Four joints in the tool linkage of a demolition robot each need a hinge pin through two outer bosses, which are bored 30 mm, 20 mm long and 149 mm apart inside. Between them turns either a hub 142 mm long with a 30 mm dry bush, 26 mm long, in each end, or a cylinder's lined eye that fills the gap; a stop block is welded on one boss with its face 17.3 mm from the pin's axis. The pin carries up to 80 kN in abrasive dust, must turn only in the bushes, and has to come out for repair; 160 a year.

With the load centred in bushes and bosses, each end has a lever of 26.5 mm: 40 kN x 26.5 mm on a 30 mm shank gives about 400 MPa. That rules out mild steel, so the pin is 42CrMo4. Induction hardening, grinding and chrome give the dry bushes a smooth face that dust doesn't score.

The shank is 29.92 mm, for a running fit. It is 188.5 mm long, half a millimetre less than the bosses' outer faces, so that a cap on the tip, held by one screw in an M8 thread 24 mm deep, clamps against the boss and not against the pin.

The 42 x 6 mm head has a flat 17 mm from the axis. It lies 0.3 mm from the stop block and keeps the pin from turning in its bosses. A shallow groove under the head lets the grinding wheel run out, and the tip is chamfered to find the bores.

The part in build123d (millimetres):

```python
"""Link pin."""

import math
from collections import namedtuple
from build123d import *

Pin = namedtuple("Pin", "d half head_d head_t screw")
PIN_PLAY, PIN_SHORT, PIN_THREAD, LEAD_IN = 0.08, 0.5, 24, 1
RELIEF_R, RELIEF_DEEP = 0.8, 0.3  # the grinding wheel's run-out under a pin's head
PIN_FLAT = 2
BUSH_FLANGE = 3
END_PLAY = 0.5
NARROW, WIDE = 51, 71  # half lengths of the hubs
BOSS_LENGTH, SHORT_BOSS = 28, 20
NARROW_FORK, WIDE_FORK = NARROW + BUSH_FLANGE + END_PLAY, WIDE + BUSH_FLANGE + END_PLAY
LONG = WIDE_FORK + SHORT_BOSS
CHEEK_IN = 43.5
CHEEK_T = 10
Ram = namedtuple("Ram", "bore rod closed stroke pin forks block turn posts high wall size sensor", defaults=((), 0, 5, (28, 30, 24), None))
JAW_RAM = Ram(100, 60, 310, 120, 40, (55.5, 30.5), 86, 180, wall=8, size=(20, 20, 30))
CLEVIS_EAR = 20
CRUSHER_T = 10
CRUSHER_REAR_IN = 79
JAW_BOSS_OUT = 94
NIPPLE_D = 10
NIPPLE_SINK = (22, 16)
NIPPLE_THREAD = 9
GREASE_BORE = 9
GREASE_OUTLET = 4
CLEVIS_HALF = JAW_RAM.forks[1] + CLEVIS_EAR
PINS = {
    "Cylinder pin": Pin(30, WIDE, 42, 6, 8),
    "Link pin": Pin(30, LONG, 42, 6, 8),
    "Horn pin": Pin(30, CHEEK_IN + CHEEK_T, 42, 6, 8),
    "Clevis pin": Pin(50, CLEVIS_HALF, 62, 6, 8),
    "Crusher pin": Pin(40, CRUSHER_REAR_IN + CRUSHER_T - 6, 50, 6, 8),
    "Elbow pin": Pin(40, NARROW_FORK + BOSS_LENGTH, 56, 8, 10),
    "Main pin": Pin(40, WIDE_FORK + BOSS_LENGTH, 56, 8, 10),
    "Jaw pin": Pin(60, JAW_BOSS_OUT, 72, 10, 10),
}
Lobe = namedtuple("Lobe", "x y r")
LOW = (Align.CENTER, Align.CENTER, Align.MIN)


def polar(r, degrees):
    return Vector(r * math.cos(math.radians(degrees)), r * math.sin(math.radians(degrees)))


def bearing(a, b):
    """The direction from a to b in degrees."""
    way = Vector(b) - Vector(a)
    return math.degrees(math.atan2(way.Y, way.X))


def outline(*corners):
    """A face, drawn counterclockwise: (x, y) is a corner, (x, y, r) a rounded one, and a Lobe an arc about its centre (r < 0: hollow)."""
    spots = [Vector(c[0], c[1]) for c in corners]
    radii = [c.r if isinstance(c, Lobe) else 0 for c in corners]
    ways = [bearing(a, b) + math.degrees(math.asin((p - q) / (b - a).length))
            for a, b, p, q in zip(spots, spots[1:] + spots[:1], radii, radii[1:] + radii[:1])]
    turns = []
    for corner, spot, r, before, after in zip(corners, spots, radii, ways[-1:] + ways, ways):
        turn = (after - before + 180) % 360 - 180
        if r:
            turn = (after - before) % 360 if r > 0 else -((before - after) % 360)
        elif len(corner) == 3:
            r = math.copysign(corner[2], turn)
            spot += polar(r / math.cos(math.radians(turn / 2)), before + turn / 2 + 90)
        turns.append([spot + polar(r, before + turn * k / 2 - 90) for k in range(3)])
    edges = []
    for here, ahead in zip(turns, turns[1:] + turns[:1]):
        if (here[0] - here[2]).length > 1e-6:
            edges.append(Edge.make_three_point_arc(*here))
        edges.append(Edge.make_line(here[2], ahead[0]))
    return Face(Wire(edges))


def rod(d, start, end, on=None, at=(0, 0), mode=Mode.ADD):
    """A round stretch from start to end along the normal of the plane "on"."""
    with Locations((on or Plane.XY).location * Pos(*at, start)):
        Cylinder(d / 2, end - start, align=LOW, mode=mode)


def block(xs, ys, zs, mode=Mode.ADD):
    with Locations((xs[0], ys[0], zs[0])):
        Box(xs[1] - xs[0], ys[1] - ys[0], zs[1] - zs[0], align=Align.MIN, mode=mode)


def section(*corners):
    """The half section (radius, z) of a turned piece."""
    return Plane.XZ * outline(*corners)


NIPPLE_SEAT = PINS["Jaw pin"].head_t - NIPPLE_SINK[1]


def pin_flat(kind):
    """From a pin's axis to the flat on its head; a head that lies sunk has none."""
    return None if kind == "Crusher pin" else PINS[kind].d / 2 + PIN_FLAT


kind = "Link pin"

d, half, head_d, head_t, screw = PINS[kind]
r, tip = (d - PIN_PLAY) / 2, PIN_SHORT - 2 * half
with BuildPart() as part:
    revolve(section((0, tip), (r - LEAD_IN, tip), (r, tip + 2 * LEAD_IN), (r, -4 * RELIEF_R), (r - RELIEF_DEEP, -2 * RELIEF_R), (r - RELIEF_DEEP, 0, RELIEF_R),
                    (head_d / 2, 0), (head_d / 2, head_t - LEAD_IN), (head_d / 2 - LEAD_IN, head_t), (0, head_t)), Axis.Z)
    rod(screw, tip, tip + PIN_THREAD, mode=Mode.SUBTRACT)
    if pin_flat(kind):
        block((pin_flat(kind), head_d), (-head_d, head_d), (0, head_t), mode=Mode.SUBTRACT)
    if kind == "Jaw pin":
        rod(NIPPLE_SINK[0], NIPPLE_SEAT, head_t, mode=Mode.SUBTRACT)
        rod(NIPPLE_D, NIPPLE_SEAT - NIPPLE_THREAD, NIPPLE_SEAT, mode=Mode.SUBTRACT)
        rod(GREASE_BORE, -half - GREASE_OUTLET / 2, NIPPLE_SEAT, mode=Mode.SUBTRACT)
        rod(GREASE_OUTLET, 0, d, on=Plane.YZ, at=(0, 0.5 - half), mode=Mode.SUBTRACT)

result = part.part
```
